- Holds a light-receiver board above eight lanes of sliding stick packs, facing down, and keeps out dust and stray light.
- Datum: centre of its open lower face; x across the lanes, z up into the part.
- Board: 358 x 42 x 1.6 mm, upper face at z = 20, six M3 screws at x = 0 and ±135, y = ±16.5. Solder ends stand up to 3 mm above it.
- A clear 378 x 62 mm cover closes the face, with M3 screws at x = -157.5, -22.5 and 157.5, y = ±26.
- It sits on two 10 mm plates centred at x = ±195, each with two M4 threads at y = ±18, screwed from above.
- A 5.5 mm cable leaves at the left end, beside the light beams at y = 0, through a rubber grommet made for a 12 mm hole.
- 40 a year; wiped with detergent.

Black acetal blocks stray light, takes threads and withstands detergent. At 40 a year it is milled from bar, open side first.

The body is 404 x 60 x 40 mm, so its ends cover both plates. A 366 x 44 mm pocket, 20 mm deep, takes the board and leaves 8 mm side walls, with the cover's M3 threads in their middle. A second pocket, 22 mm wide and 4 mm deeper, clears the solder ends. The 11 mm ledges left on each side carry the board and its screws.

The M4 screws pass through 4.5 mm holes, counterbored 8 mm wide and 20 mm deep, so 30 mm screws reach the plates. A 12 mm cable hole enters the left end at y = -9, z = 9. That puts the cable between cover and board, out of the beams.

CAD program (FreeCAD, mm):

```python
"""Receiver housing."""

import FreeCAD as App
import Part
from FreeCAD import Vector

X = Vector(1, 0, 0)
Z = Vector(0, 0, 1)
BOTH = (-1, 1)
PITCH = {3: 0.5, 4: 0.7, 5: 0.8, 6: 1, 8: 1.25, 10: 1.5, 16: 2}
CORE = {3: 2.5, 4: 3.3, 5: 4.2, 6: 5, 8: 6.8, 10: 8.5, 16: 14}
CLEAR = {3: 3.4, 4: 4.5, 5: 5.5, 6: 6.6, 8: 9, 10: 11}
LANES, LANE_PITCH = 8, 45
LANE_X = [(k - (LANES - 1) / 2) * LANE_PITCH for k in range(LANES)]
HEAD_IN, PLATE_T = 190, 10
HEAD_OUT, PLATE_X = HEAD_IN + PLATE_T, HEAD_IN + PLATE_T / 2
BAR_W, BAR_H = 60, 40
BAR_SCREW_Y = 18
BOARD_DEPTH = 20
BOARD_SCREWS = [(x * LANE_PITCH, 16.5 * s) for x in (-3, 0, 3) for s in BOTH]
POCKET, LEAD_POCKET = (366, 44, 5), (358, 22, 5, 4)  # length, width, corner, depth
WINDOW_SCREWS = [(LANE_X[k], 26 * s) for k in (0, 3, 7) for s in BOTH]
BAR_WAY_D = 12
BAR_WAY_Y = 9
BAR_WAY_Z = 9


def block(x0, x1, y0, y1, z0, z1, radius=0):
    box = Part.makeBox(x1 - x0, y1 - y0, z1 - z0, Vector(x0, y0, z0))
    if radius:
        upright = [e for e in box.Edges if e.BoundBox.ZLength > (z1 - z0) / 2]
        box = box.makeFillet(radius, upright)
    return box


def drill(body, points, way, d, depth):
    return body.cut([Part.makeCylinder(d / 2, depth, Vector(*p), way) for p in points])


def tap(body, points, way, m, depth):
    """Blind threads, drilled three pitches deeper."""
    body = drill(body, points, way, m, depth)
    return drill(body, points, way, CORE[m], depth + 3 * PITCH[m])


def sensor_housing(half):
    """Open toward the lanes; the board lies on two ledges."""
    body = block(-half, half, -BAR_W / 2, BAR_W / 2, 0, BAR_H)
    length, width, corner = POCKET
    body = body.cut(block(-length / 2, length / 2, -width / 2, width / 2, 0, BOARD_DEPTH, corner))
    length, width, corner, depth = LEAD_POCKET
    body = body.cut(block(-length / 2, length / 2, -width / 2, width / 2, 0, BOARD_DEPTH + depth, corner))
    body = tap(body, [(x, y, BOARD_DEPTH) for x, y in BOARD_SCREWS], Z, 3, 8)
    body = tap(body, [(x, y, 0) for x, y in WINDOW_SCREWS], Z, 3, 9)
    return drill(body, [(-half, -BAR_WAY_Y, BAR_WAY_Z)], X, BAR_WAY_D, 30)  # the cable runs beside the beams


part = sensor_housing(HEAD_OUT + 2)
ends = [(s * PLATE_X, e * BAR_SCREW_Y, BAR_H) for s in BOTH for e in BOTH]
part = drill(part, ends, -Z, CLEAR[4], BAR_H)
part = drill(part, ends, -Z, 8, 20)

result = part
Part.show(result)
```
